- Right half of a drone's removable tail cone; a left half is glued to it on the centre plane. 600 a year.
- Datum: axis of the tail tube in the joint plane. Distances run aft, heights from the axis.
- This half starts at 8 mm, against a frame 105 mm wide that reaches from 50.5 mm below to 40.5 mm above, and so stands 1 mm proud of the foam all round. The cone ends at 329 mm.
- Tail tube: 14 mm, on the axis, to 132 mm.
- Tailplane joiner: 10 mm tube straight across, at 186 mm, 2 mm up.
- Tailplane root rib: 12.5 mm deep, from 134 to 270 mm, its outer face 49.5 mm from the centre plane.
- Fin: 25 mm wide, its foot 16 mm up, from 46 mm aft; its 6 mm spar stands at 204 mm and reaches 4 mm below the axis.
- Elevator servo: 31.1 x 28.5 x 13 mm, shaft across at 278 mm, 2 mm up, its end 37 mm out. Its ears are 40 mm long overall, 10 mm in from that end, their middle 7.5 mm ahead of the shaft. It must come out for repair.
- Tail plug: a DE-9 connector in the frame, 25 mm below the axis. Its two screw bosses, 25 mm apart, stand 2.5 mm out behind the frame. Three servo leads run aft from it, two to the elevator servos and one up into the fin.
- Loads: 40 N up or down at the joiner, 20 N sideways on the fin.

A tail far behind the wing has to be light, and this one is a shaped box full of seats. Bead foam gives both in one shot. Parting on the centre plane lets a single core form the seats inside.

The skin is 3.4 mm at top and bottom and 3.8 mm on the flanks. Foam is left standing where something is seated: behind the joint frame, at the tail tube's end, in a 32 mm block round the joiner, behind the root rib, and aft of 246 mm, round the servo. In the joiner's block 20 N presses on about 10 x 37 mm, or 0.05 MPa.

The block round the tail tube's end is 40 mm long. Levered about the frame, the 40 N at the joiner becomes 40 x 182 / 108 = 67 N there, on 14 x 40 mm of foam, or 0.12 MPa; bead foam of 30 g/l gives way at about 0.2 MPa. A block of 12 mm would hold the tube in line, but would take 60 N on 14 x 12 mm, or 0.36 MPa. Half of the tube's bed lies in the left half, whose designer is asked for the same 40 mm.

The servo lies in a pocket that opens through the belly. It is drawn inward off its seat and then drops out; a separate plug closes the opening.

Two tapered pegs, 8 mm across and 5 mm long, line this half up with the other while the glue sets. They stand near the two ends.

The part in FreeCAD (millimetres):

```python
"""Right cone shell.

x runs to the right from the centre plane, y forward, z up. The brief's datum lies at y = -606, z = 286.
"""

import math
import FreeCAD as App
import Part
from FreeCAD import Vector

SIDES = (1, -1)
DRAFT = 1  # degrees, on moulded faces
PLAY = 0.1  # glue line and slip fit
SKIN = 3.4
TAIL_Y = -935
BELLY = 180
JOINT_Y, FRAME_DEPTH = -606, 8  # the tail cone comes off here
CONE_ROWS = [
    (JOINT_Y - FRAME_DEPTH, 51.5, 236.5, 325.5, 0.8, 0.76), (-700, 43, 251, 321, 0.78, 0.74), (-800, 39, 261, 316, 0.78, 0.74),
    (-885, 39, 266, 312, 0.78, 0.74), (-915, 37, 269, 310, 0.74, 0.7), (TAIL_Y, 32, 274, 307, 0.66, 0.66)]
EDGE = 3
RIB_DEPTH = 12.5
TAIL_Z, TAIL_ROOT_X, TAIL_NOSE_Y, TAIL_THICK = 288, 49.5, -740, 20
ELEVATOR_Y = -884
FIN_ROOT_Z = 302
FIN_NOSE_Y = -652
FIN_THICK = 25
TAIL_TUBE_Z, TAIL_SOCKET, TAIL_TUBE = 286, (16, 120), (14, 250)  # diameter, length
TAIL_SPAR_Y = -792
TAIL_JOINER_D = 10
FIN_SPAR_Y, FIN_SPAR_D, FIN_SPAR_Z = -810, 6, (282, 502)
CONE_PEGS = [(-624, 310), (-916, 290)]
PEG_D, PEG_LENGTH = 8, 5
CONE_BLOCKS = [(-621, -600, 170, 350, 0), (-631, -617, 303, 350, 0), (-734, -730, 170, 350, 0), (-738, -698, 274, 298, 0),  # foam left standing: y from and to, z from and to, inner face
               (-816, -784, 170, 350, 0), (-940, -852, 170, 350, 0), (-860, -731, 170, 350, 33)]  # round the tailplane's joiner, the servos and the root ribs
SERVO, SERVO_SPLINE, SERVO_OFFSET = (31.1, 28.5, 13), 4, 7.5  # envelope; spline above the case; its axis from the middle
SERVO_EARS = (40, 2, 10)  # length, thickness, below the spline's end
DSUB_TAIL = 25
TAIL_PLUG_Z = 261
PLUG_BOSS = 2.5


def along(rows, at):
    """The row whose first number is at, on curves that pass through the given rows and never overshoot them."""
    rates = [[(v - u) / (b[0] - a[0]) for u, v in zip(a, b)] for a, b in zip(rows, rows[1:])]
    slopes = [rates[0], *([2 * p * q / (p + q) if p * q > 0 else 0 for p, q in zip(a, b)] for a, b in zip(rates, rates[1:])), rates[-1]]
    k = next((k for k in range(len(rates)) if (at - rows[k][0]) * (at - rows[k + 1][0]) <= 0), len(rates) - 1)
    h = rows[k + 1][0] - rows[k][0]
    t = (at - rows[k][0]) / h
    return [(1 + 2 * t) * (1 - t) ** 2 * a + t * (1 - t) ** 2 * h * p + t * t * (3 - 2 * t) * b + t * t * (t - 1) * h * q
            for a, b, p, q in zip(rows[k], rows[k + 1], slopes[k], slopes[k + 1])]


def evenly(rows, count):
    """So many rows at even steps along the outline: a loft through uneven sections bulges."""
    run = [0]
    for a, b in zip(rows, rows[1:]):
        run.append(run[-1] + math.hypot(b[0] - a[0], max(abs(v - u) for u, v in zip(a[1:], b[1:]))))
    table = [(s, *row) for s, row in zip(run, rows)]
    return [rows[0], *(along(table, run[-1] * k / (count - 1))[1:] for k in range(1, count - 1)), rows[-1]]


def bezier(points):
    curve = Part.BezierCurve()
    curve.setPoles([Vector(*point) for point in points])
    return curve.toShape()


def hull_section(y, half, belly, top, upper, lower):
    """The right half of the fuselage's outline at y. Keel and crown lean 1.5 degrees, as draft."""
    mid, lean = (belly + top) / 2, math.tan(math.radians(1.5)) * half
    edges = []
    for end, full in ((top, upper), (belly, lower)):
        high, drop = end - mid, math.copysign(lean, end - mid)
        poles = [(0, high), (0.62 * full, high - 0.62 * full * drop), (full, high - full * drop),
                 (1, full * (high - drop)), (1, 0.62 * full * high), (1, 0)]
        edges.append(bezier([(half * u, y, mid + v) for u, v in poles]))
    return Part.Wire([*edges, Part.makeLine(Vector(0, y, belly), Vector(0, y, top))])


def tail_section(x, nose, thick, tail=TAIL_Y, edge=EDGE):
    """Symmetric aerofoil at x, about z = 0."""
    poles = [(0, 0), (0, 0.38 * thick), (0.22, 0.71 * thick), (0.6, 0.46 * thick), (1, edge / 2)]
    flanks = [bezier([(x, nose + share * (tail - nose), way * z) for share, z in poles]) for way in SIDES]
    return Part.Wire([*flanks, Part.makeLine(Vector(x, tail, -edge / 2), Vector(x, tail, edge / 2))])


def hull_loft(rows):
    return Part.makeLoft([hull_section(*row) for row in rows], True, False, False, 8)


def inside(rows, skin=SKIN):
    """The hollow of a right-hand shell with these rows, a little past the centre plane; its flat flank is left a little thicker."""
    hollow = hull_loft([(y, half - skin + 0.6, belly + skin, top - skin, upper, lower) for y, half, belly, top, upper, lower in rows])
    return hollow.translated(Vector(-1, 0, 0))


def cone():
    """Right half of the tail cone."""
    return hull_loft(evenly(CONE_ROWS, 22))


SLOPE = math.tan(math.radians(DRAFT))


def outline(points):
    """A flat face with these corners."""
    return Part.Face(Part.makePolygon([Vector(*point) for point in [*points, points[0]]]))


def drafted(limits, x, length, angle=DRAFT):
    """A block drawn out along x from a rectangle at x, or back if length is negative. It widens by the angle; limits are y from and to, z from and to."""
    y0, y1, z0, z1 = limits
    grow = abs(length) * math.tan(math.radians(angle))
    ends = sorted([(x, (y0, y1, z0, z1)), (x + length, (y0 - grow, y1 + grow, z0 - grow, z1 + grow))])
    (xa, a), (xb, b) = ends
    wedge = Part.makeWedge(a[2], xa, a[0], b[0], b[2], a[3], xb, a[1], b[1], b[3])
    return wedge.rotated(Vector(0, 0, 0), Vector(1, 1, 1), 240)  # the wedge's y becomes x, its z y, and its x z


def side_pocket(limits, depth):
    """A pocket in a right-hand shell, from the centre plane out to its floor at x = depth."""
    return drafted(limits, depth, -depth - 1)


def rounded_pocket(points, depth, radius):
    """A side pocket with rounded corners; points are y and z, anticlockwise."""
    out = Vector(1, 0, 0)
    back, grow = depth + 1, (depth + 1) * SLOPE
    tips = [Vector(depth, y, z) for y, z in points]
    slants, walls = [], []
    for a, b, c in zip(tips[-1:] + tips[:-1], tips, tips[1:] + tips[:1]):
        m, n = (b - a).cross(out).normalize(), (c - b).cross(out).normalize()  # outward normals
        turn = math.copysign(1, m.cross(n).x)  # -1 at an inner corner
        centre = b - (m + n) * (turn * radius / (1 + m.dot(n)))
        ends = [(centre + w * (turn * radius), centre - out * back + w * (turn * radius + grow)) for w in (m, n)]
        walls.append(Part.makeLine(*ends[0]).revolve(centre, out * turn, math.degrees(m.getAngle(n))))
        slants += ends
    for (p, q), (r, s) in zip(slants[1::2], slants[2::2] + slants[:1]):
        walls.append(outline([p, q, s, r]))
    caps = []
    for x in (depth, -1):
        rim = [e for wall in walls for e in wall.Edges if abs(e.CenterOfMass.x - x) < 0.01]
        caps.append(Part.Face(Part.Wire(Part.sortEdges(rim)[0])))
    pocket = Part.Solid(Part.Shell(walls + caps))
    if pocket.Volume < 0:
        pocket.reverse()
    return pocket


def standing(limits, x):
    """Foam that a core leaves standing: from its free face at x it widens toward the skin."""
    return drafted(limits, x, 100, 0.6)


def less(room, blocks):
    """A room, less the foam that stays in it."""
    for block in blocks:
        room = room.cut(block)
    return room


def shell_blocks(rows):
    return [standing((y0, y1, z0, z1), x or -2) for y0, y1, z0, z1, x in rows]


def pegs(centres):
    tip = PEG_D / 2 - PEG_LENGTH * math.tan(math.radians(5))
    return [Part.makeCone(PEG_D / 2, tip, PEG_LENGTH, Vector(0, y, z), Vector(-1, 0, 0)) for y, z in centres]


def plug_boss_room():
    """For the bosses behind the cone's frame of the tail joint."""
    return side_pocket((JOINT_Y - (FRAME_DEPTH + PLUG_BOSS + 1), JOINT_Y, TAIL_PLUG_Z - 5.7, TAIL_PLUG_Z + 5.7), DSUB_TAIL / 2 + 4)


def end_trim(y, way):
    """What is taken off a shell's square end at y to draft it; way points out of the shell."""
    z = BELLY - 20
    return outline([(-2, y + way * 0.01, z), (70, y - way * 0.7, z), (70, y + way * 5, z), (-2, y + way * 5, z)]).extrude(Vector(0, 0, 200))


def tail_rib_plan(rear=TAIL_Y - 10, reach=10, ahead=30):
    """Plan of a tailplane root rib, which narrows to its nose. reach carries it past the joint, ahead past the nose; its rear end is drafted."""
    def at(depth, y):
        return Vector(TAIL_ROOT_X - depth, y, TAIL_Z - 40)
    full, nose = RIB_DEPTH, 2.5
    arc = Part.Arc(at(nose, TAIL_NOSE_Y + 2), at(full - 3.2, TAIL_NOSE_Y - 21), at(full, TAIL_NOSE_Y - 44)).toShape()
    line = Part.makePolygon([at(full, TAIL_NOSE_Y - 44), at(full, rear), at(-reach, rear + (full + reach) * SLOPE),
                             at(-reach, TAIL_NOSE_Y + ahead), at(nose, TAIL_NOSE_Y + ahead), at(nose, TAIL_NOSE_Y + 2)])
    return Part.Face(Part.Wire([arc, *line.Edges])).extrude(Vector(0, 0, 80))


def fin_foot():
    """What lies under the fin's root: its floor rises to both sides by the draft."""
    lift = 20 * SLOPE
    points = [(0, FIN_ROOT_Z), (20, FIN_ROOT_Z + lift), (20, TAIL_Z), (-20, TAIL_Z), (-20, FIN_ROOT_Z + lift)]
    return outline([(x, -600, z) for x, z in points]).extrude(Vector(0, -400, 0))


ELEVATOR_SERVO_X = TAIL_ROOT_X - RIB_DEPTH  # the end of its spline
SERVO_PLUG_Y = [ELEVATOR_Y + SERVO_OFFSET + k * SERVO_EARS[0] / 2 for k in (-1, 1)]  # the elevator servos drop out between these
SERVO_PLUG_X, SERVO_PLUG_Z = ELEVATOR_SERVO_X - SERVO_EARS[2] + 2, TAIL_Z - SERVO[2] / 2


def cone_rooms():
    """All that the core of a tail cone shell's mould forms, drawn on the right. Inside."""
    servo_y = ELEVATOR_Y + SERVO_OFFSET
    low, high = TAIL_Z - SERVO[2] / 2, TAIL_Z + SERVO[2] / 2
    rooms = [less(inside(evenly(CONE_ROWS, 22)), shell_blocks(CONE_BLOCKS))]
    # a tail section stood up as a fin's
    fin = tail_section(FIN_ROOT_Z - 2, FIN_NOSE_Y + 0.2, FIN_THICK + 0.3, TAIL_Y - 1, EDGE + 0.2).rotated(Vector(0, 0, 0), Vector(0, 1, 0), -90)
    socket = Part.Face(fin).extrude(Vector(0, 0, 35))
    rooms.append(socket.cut(fin_foot()))
    rooms.append(rounded_pocket([(JOINT_Y, TAIL_PLUG_Z - 6), (JOINT_Y, TAIL_PLUG_Z + 8), (-750, 274), (-845, 278), (-852, 292), (-866, 292), (-866, 274), (-790, 268), (-700, 260)], 13, 2))
    rooms.append(plug_boss_room())
    # both bores are turned to keep their seams on the left of the centre plane
    tube_end = Vector(0, JOINT_Y, TAIL_TUBE_Z)
    tube = Part.makeCylinder((TAIL_TUBE[0] + PLAY) / 2, TAIL_TUBE[1] - TAIL_SOCKET[1] + 2.5, tube_end)
    rooms.append(tube.rotated(tube_end, Vector(0, 1, -1), 180))
    spar_end = Vector(0, FIN_SPAR_Y, FIN_SPAR_Z[0])
    spar = Part.makeCylinder((FIN_SPAR_D + PLAY) / 2, 25, spar_end)
    rooms.append(spar.rotated(spar_end, Vector(0, 0, 1), 180))
    joiner_r = (TAIL_JOINER_D + PLAY / 2) / 2
    rooms.append(Part.makeCone(joiner_r, joiner_r + 46 * math.tan(math.radians(0.6)), 46, Vector(45, TAIL_SPAR_Y, TAIL_Z), Vector(-1, 0, 0)))
    # elevator servo: case, ears, and the hole for its driver's hub
    rooms.append(side_pocket((servo_y - SERVO[1] / 2, servo_y + SERVO[1] / 2, low, high), ELEVATOR_SERVO_X - SERVO_SPLINE))
    rooms.append(side_pocket((servo_y - SERVO_EARS[0] / 2, servo_y + SERVO_EARS[0] / 2, low - 0.3, high + 0.3), ELEVATOR_SERVO_X - SERVO_EARS[2]))
    rooms.append(side_pocket((SERVO_PLUG_Y[0] - PLAY, SERVO_PLUG_Y[1] + PLAY, SERVO_PLUG_Z - 30, SERVO_PLUG_Z + 0.05), SERVO_PLUG_X + PLAY))
    rooms.append(Part.makeCone(11 / 2, 11 / 2 + 12 * SLOPE, 12, Vector(42, ELEVATOR_Y, TAIL_Z), Vector(-1, 0, 0)))
    return rooms


stub = [tail_section(x, TAIL_NOSE_Y + grow * 6, TAIL_THICK + grow, TAIL_Y + 20).translated(Vector(0, 0, TAIL_Z)) for x, grow in ((25, 4), (TAIL_ROOT_X, 0))]
shell = cone().fuse(Part.makeLoft(stub, True, True))
shell = shell.cut(tail_rib_plan())
for trim in (end_trim(JOINT_Y - FRAME_DEPTH, 1), end_trim(TAIL_Y, -1)):
    shell = shell.cut(trim)
for room in cone_rooms():
    shell = shell.cut(room)
for peg in pegs(CONE_PEGS):
    shell = shell.fuse(peg)

result = shell.removeSplitter()
Part.show(result)
```
